Seedling trays 590 mm long lie on two ladder-shaped carriers. Please design the long side bar of these ladders. There are two bars in each, so four per machine and 1,200 a year.

Measure from the bar's rear end. The bar rests on two round steel arms, 16 mm in diameter, at 15 and 685 mm. Six rungs of 8 mm round steel meet it from one side, the first at 137 mm and the last at 870 mm, evenly spaced. The opposite bar is 290 mm away, centre to centre. The bar may be up to 900 mm long.

A full tray weighs 40 N and can lie anywhere along the ladder. Reckon with three times its weight on rough ground. The carriers stay outdoors.

The bar spans 670 mm between the arms and carries half a tray. With 20 N spread over 590 mm, the bending at mid-span is about 1.9 N m.

S235 tube of 13 mm outside and 10 mm inside has a section modulus of 140 mm³, so it sees 13 MPa standing and 40 MPa with jolts. Strength is not the limit. The 1.5 mm wall is there because eight welds go onto each bar, and thinner tube burns through easily.

At 13 mm the tube is also wider than the 8 mm rungs, so each rung's end lands fully on its side and can be welded round.

The length is 880 mm, which carries the bar 10 mm past the last rung. It is sawn square at both ends with no holes or bends, so the four bars of a machine are interchangeable and fit either way round.

Left open, the ends would let rain in, and it would rust the bare 1.5 mm wall from inside, where nobody sees it. So each end is shut with a ribbed plastic plug for 13 x 1.5 mm tube, eight per machine. The plugs are pushed in once the ladder is welded and painted, because the last rung's weld is only 10 mm from the end and would melt them. With heads 3 mm thick they bring the bar to 886 mm, within the 900 mm allowed.

CAD program (FreeCAD, mm):

```python
"""Rack side."""

import FreeCAD as App
import Part
from FreeCAD import Vector

LADDER_L = 880
LADDER_D = 13

outside = LADDER_D
bore = LADDER_D - 3  # shut at both ends with plastic plugs, after painting
length = LADDER_L

tube = Part.makeCylinder(outside / 2, length)
result = tube.cut(Part.makeCylinder(bore / 2, length))
Part.show(result)
```
